A vacuum coating machine exhausts at about 2 mbar through an isolation valve near its middle. We need the pipe that carries this gas to the rear, where the customer's dry pump connects.

- Each end joins a 304L flange, 12 mm thick, bored 97.6 mm at its back. The two backs face each other on one axis, 1124 mm apart.
- Measured from the back of the valve's flange, two clamps hold the pipe at 76 and 401 mm. Each is 25.4 mm wide and has a round seat of 101.6 mm.
- At 1083 mm the pipe passes a 136 mm hole in a cover plate.
- Assume a pump of 1000 m³/h. The pipe should take only a few pascals of the suction.
- Full vacuum inside, room air outside. The gas carries oxygen and remains of precursor vapour. No leaks.
- 10 a year.

Both flanges lie on one axis with nothing blocking the way, so the pipe is a straight length of tube, sawn square to 1124.1 mm. It needs no bend and no joint along its way.

The outside is 101.6 mm, which fills the clamps. A 2 mm wall leaves a bore of 97.6 mm, equal to the flanges', so there is no step at the welds to catch deposits.

That bore is wide enough. 1000 m³/h through 0.0075 m² is 37 m/s, and at this low pressure the flow is laminar: 32 × 1.8e-5 × 1.124 × 37 / 0.0976² gives about 2.5 Pa, out of 200 Pa.

The wall is also safe against collapse. A long tube buckles at about 2.2 × 200 GPa × (2/101.6)³ = 3.4 MPa, and the air presses with 0.1 MPa.

304L matches the flanges, can be welded tight to them and needs no coating inside, where paint would give off gas.

CAD program (FreeCAD, mm):

```python
"""Foreline."""

import FreeCAD as App
import Part
from FreeCAD import Vector

RING_WEB = 3.9
EXHAUST_X = -440
ISO_T = 12
VALVE_ARM = 108
FORELINE_WALL = 2
FORELINE_X, OUTLET_X, FORELINE_D = EXHAUST_X - VALVE_ARM - RING_WEB, -1700, 101.6


def sleeve(outer, bore, z0, z1):
    base = Vector(0, 0, z0)
    tube = Part.makeCylinder(outer / 2, z1 - z0, base)
    return tube.cut(Part.makeCylinder(bore / 2, z1 - z0, base))


result = sleeve(FORELINE_D, FORELINE_D - 2 * FORELINE_WALL, 0, FORELINE_X - OUTLET_X - 2 * ISO_T)
Part.show(result)
```
